This piece spreads the load of a 600 kg industrial robot onto a concrete floor, and the robot is also lifted by it. Measured from the swivel axis, the robot's foot is 580 mm square and has four M20 screws at ±250 mm both ways, which reach 22 mm below it, and two 12 mm locating pins at x = ±195, y = 250 mm, one of them with a 16 mm collar 2.5 mm thick under the foot; a terminal box needs two M6 threads at x = 322, y = 183 and 293 mm. Four M20 floor anchors hold it against a tipping moment of 11 kN m from any side, on at most 950 × 1,000 mm of floor, and 200 are made a year.

The moment sets the spread of the anchors. At x = ±365 and y = ±390 mm, on a plate of 830 × 880 mm, two anchors pull with 11 / (2 × 0.73) = 7.5 kN each when it tips across the shorter spread. Over a corner one anchor pulls almost alone, across the diagonal of 1.07 m, with 11 / 1.07 = 10.3 kN, so each anchor must hold that.

Thickness comes from the foot's screws: they need 22 mm of thread, so I take 25 mm. Bending at the line of those screws is then below 25 MPa. When it tips over a corner, the anchor there pulls 181 mm from the nearest screw, where 493 mm of plate bears it with 10,300 × 181 / (493 × 25² / 6) = 36 MPa, so S235 is enough. The flat outline is laser work; the holes are drilled, tapped and reamed in a jig afterwards.

Four more M20 threads, in the middle of each side, take swivel eyes for lifting, with 20 to 24 mm of thread. Common M20 eyebolts must not be used: their 30 mm shanks meet the floor before the collars sit on the plate, and a slanting sling then bends them. A recess of 18 mm, 3 mm deep, hides the locating pin's collar so that the foot lies flat. The corners are cut off by 38 mm and the edges chamfered by 1 mm.

The part in CadQuery (millimetres):

```python
"""Floor plate."""

import cadquery as cq

CLEARANCE = {3: 3.4, 4: 4.5, 5: 5.5, 6: 6.6, 8: 9, 10: 11, 12: 13.5, 16: 17.5, 20: 22}

PLATE, PLATE_T, PLATE_CORNER, PLATE_CHAMFER = (830, 880), 25, 38, 1
ANCHOR_X, ANCHOR_Y = 365, 390
FOOT_BOLT = 250
JUNCTION, JUNCTION_AT = (44, 96, 34), (322, 238)
FOOT_BESIDE = FOOT_BOLT - 55  # the dowels lie beside the foot screws
DOWELS = [(side * FOOT_BESIDE, FOOT_BOLT) for side in (-1, 1)]  # a round dowel places the foot, and a diamond pin keeps it from turning
FOOT_PIN = (12, 40)
FOOT_COLLAR = (16, 2.5)  # the diamond pin is pressed in up to its collar, which the foot then covers
PLATE_EYES = [(0, -ANCHOR_Y), (ANCHOR_X, 0), (0, ANCHOR_Y), (-ANCHOR_X, 0)]
JUNCTION_TAPS = [(JUNCTION_AT[0], JUNCTION_AT[1] + side * (JUNCTION[1] / 2 + 7)) for side in (-1, 1)]

floor_plate_blank = (
    cq.Workplane("XY")
    .box(*PLATE, PLATE_T, centered=(True, True, False))
    .edges("|Z")
    .chamfer(PLATE_CORNER)
    .faces("<Z or >Z")
    .edges()
    .chamfer(PLATE_CHAMFER)
)

# tapped holes have the thread's outside diameter
plate = (
    floor_plate_blank.faces(">Z")
    .workplane(origin=(0, 0, PLATE_T))
    .rarray(2 * ANCHOR_X, 2 * ANCHOR_Y, 2, 2)
    .hole(CLEARANCE[20])
    .pushPoints(PLATE_EYES)
    .hole(20)
    .rarray(2 * FOOT_BOLT, 2 * FOOT_BOLT, 2, 2)
    .hole(20)
    .pushPoints(DOWELS[:1])
    .hole(FOOT_PIN[0])
    .pushPoints(DOWELS[1:])
    .cboreHole(FOOT_PIN[0], FOOT_COLLAR[0] + 2, FOOT_COLLAR[1] + 0.5)
    .pushPoints(JUNCTION_TAPS)
    .hole(6)
)

result = plate
```
